- Turns the load path of a robot arm from its elbow joint into the forearm, square to the joint's axis. Leads pass through it.
- Datum: joint axis and joint face. The joint's housing, 118 mm across, turns 1 mm above that face; stay below it.
- The drive's flange is 109.85 mm across and reaches 15 mm below the face. It has fourteen M4 screws on a 102 mm circle, which stand 10 mm out of its underside, and a 4 mm dowel.
- A rubber lip runs on the face at about 115 mm diameter.
- The forearm tube's axis lies 60 mm below the face. The tube starts 112 mm from the joint axis: 89 mm outside, bored to 83 mm for 27 mm, six holes for countersunk M4 screws, 123 mm from the joint axis. It is bonded to this part as well as screwed.
- Fitters need a visible zero mark at the seam, on the forearm's side.
- Peak moment 204 N m; splashes; 400 a year.

The part has to blend a 118 mm round face into an 89 mm tube at right angles and stay hollow for the leads. Milling that inside from solid isn't practical, so I sand cast it in A356 on its side, over one core, with 4.5 mm walls. The inside corners, under the plate and behind the spigot, have a 3 mm radius, because the casting can crack at sharp ones.

The joint end gets a machined recess, 110 mm across and 15 mm deep, for the flange. The plate under it is 10.5 mm thick, which gives the M4 screws their full 10 mm of thread. Its underside lies 0.5 mm above the top of the spigot's bore, so the corner's radius meets the bore at a clear edge. A 50 mm opening lets the leads through. The ring of face left round the recess is the lip's track.

The forearm end is a turned spigot, 82.85 mm across and 26 mm long, with a 68 mm bore. Its 7.4 mm wall takes six radial M4 threads. At 204 N m it bends at about 7 MPa, so the thickness is there for the threads. A 3 mm dimple just below the seam marks zero.

The model, in CadQuery:

```python
"""Tapered elbow."""

import math
import cadquery as cq

ELBOW_OFFSET = 60  # from the J3 seam to the forearm's axis
PLAY = 0.15  # off the spigot that is bonded into the forearm tube
LEAD_IN = 0.5
POINT = 140  # drill point
PITCH = 0.7
STOCK = 2  # on cast faces that are machined
CORNER = 3  # cast inside corners
ZERO_MARK = 3

ELBOW_D = 118  # barrel
SCREW = 4  # joint faces
REGISTER, SINK, SCREW_CIRCLE, SCREWS, SCREW_LENGTH = 110, 15, 102, 14, 16  # register, its depth, screw circle, screws, screw length
RIM = 6

FOREARM_D = 89
TUBE_START = 112
SPIGOT_D = 83
SPIGOT_LENGTH, SPIGOT_BORE = 26, 68
TUBE_SCREW, TUBE_SCREW_D = 123, 4  # from the joint axis: six countersunk M4 near the end of the tube
TUBE_SCREW_ANGLES = range(0, 360, 60)
ELBOW_WALL, ELBOW_PLATE, ELBOW_OPENING = 4.5, 10.5, 50  # the plate's underside lies 0.5 above the spigot's bore, so that the corner's radius meets it at a clear edge
ZERO_MARK_Z = -2.5  # of the dimple at the J3 seam
ELBOW_ROWS = (  # across the bend: x and z on its inside, x and z on its outside, half width
    (59, 0, -59, 0, 59),
    (59, -3, -59, -17, 59),
    (60, -7, -54, -46, 58.5),
    (63, -10, -35, -80, 56),
    (70, -12.5, 6, -103, 52),
    (86, -14.5, 58, -107, 47.5),
    (100, -15.3, 91, -105, 45.3),
    (TUBE_START, -15.5, TUBE_START, -104.5, FOREARM_D / 2),
)


def point_length(d):
    return d / 2 / math.tan(math.radians(POINT / 2))


def along_forearm(x):
    return cq.Workplane("YZ", origin=(x, 0, -ELBOW_OFFSET))


def elbow_body(wall=0):
    """The bend from the J3 seam into the forearm; with a wall, the room inside it."""
    sections = []
    for x0, z0, x1, z1, half in ELBOW_ROWS:
        inner, outer = cq.Vector(x0, 0, z0), cq.Vector(x1, 0, z1)
        across = inner - outer
        plane = cq.Plane((inner + outer) * 0.5, across, cq.Vector(0, 1, 0).cross(across))
        sections.append(cq.Workplane(plane).ellipse(max(across.Length / 2, half) - wall, half - wall).val())
    return cq.Workplane(obj=cq.Solid.makeLoft(sections))


def elbow_core(prints=STOCK + 1):
    # As cast
    underside = -SINK - ELBOW_PLATE
    room = cq.Workplane("XY", origin=(TUBE_START - 7 - 100, 0, underside)).rect(200, 200).extrude(-200)
    opening = cq.Workplane("XY", origin=(0, 0, prints)).circle(ELBOW_OPENING / 2).extrude(underside - prints - 2)
    bore = along_forearm(TUBE_START - 10).circle(SPIGOT_BORE / 2).extrude(10 + SPIGOT_LENGTH + prints)
    return (
        elbow_body(ELBOW_WALL)
        .intersect(room)
        .edges()
        .fillet(CORNER)  # under the plate and behind the spigot
        .union(opening)
        .union(bore)
    )


spigot = (
    along_forearm(TUBE_START)
    .circle((SPIGOT_D - PLAY) / 2)
    .extrude(SPIGOT_LENGTH)
    .faces(">X")
    .chamfer(LEAD_IN)
)

face_recess = (
    cq.Workplane("XZ")
    .polyline([
        (0, 3),
        (REGISTER / 2 + LEAD_IN, 3),
        (REGISTER / 2 + LEAD_IN, 0),
        (REGISTER / 2, -LEAD_IN),
        (REGISTER / 2, -SINK),
        (0, -SINK),
    ])
    .close()
    .revolve(360, (0, 0), (0, 1))
)

# The threads and the dowel hole of the joint face; a screw circle leaves 0 free for the dowel
thread_depth = SCREW_LENGTH - RIM + 2 * PITCH + 1
face_threads = (
    cq.Workplane("XY", origin=(0, 0, -SINK))
    .polarArray(SCREW_CIRCLE / 2, 180 / SCREWS, 360, SCREWS)
    .circle(SCREW / 2)
    .extrude(-thread_depth)
)
dowel_depth, dowel_drill = SCREW + 2, SCREW - 0.2
dowel_hole = (
    cq.Workplane("XZ", origin=(SCREW_CIRCLE / 2, 0, -SINK))
    .polyline([
        (0, 0),
        (SCREW / 2, 0),
        (SCREW / 2, -dowel_depth),
        (dowel_drill / 2, -dowel_depth),
        (dowel_drill / 2, -dowel_depth - 1),
        (0, -dowel_depth - 1 - point_length(dowel_drill)),
    ])
    .close()
    .revolve(360, (0, 0), (0, 1))
)

zero_mark = (
    cq.Workplane("XZ", origin=(ELBOW_D / 2 + LEAD_IN, 0, ZERO_MARK_Z))
    .polyline([(0, 0), (0, ZERO_MARK / 2), (-1, ZERO_MARK / 2), (-1 - point_length(ZERO_MARK), 0)])
    .close()
    .revolve(360, (0, 0), (1, 0))
)

tube_screw_thread = (
    cq.Workplane("XY", origin=(TUBE_SCREW, 0, -ELBOW_OFFSET))
    .circle(TUBE_SCREW_D / 2)
    .extrude(SPIGOT_D / 2)
)

elbow = (
    elbow_body()
    .union(spigot)
    .cut(elbow_core())
    .cut(face_recess)
    .cut(face_threads)
    .cut(dowel_hole)
)
for angle in TUBE_SCREW_ANGLES:
    elbow = elbow.cut(tube_screw_thread.rotate((0, 0, -ELBOW_OFFSET), (1, 0, -ELBOW_OFFSET), angle))
elbow = elbow.cut(zero_mark)

result = elbow
```
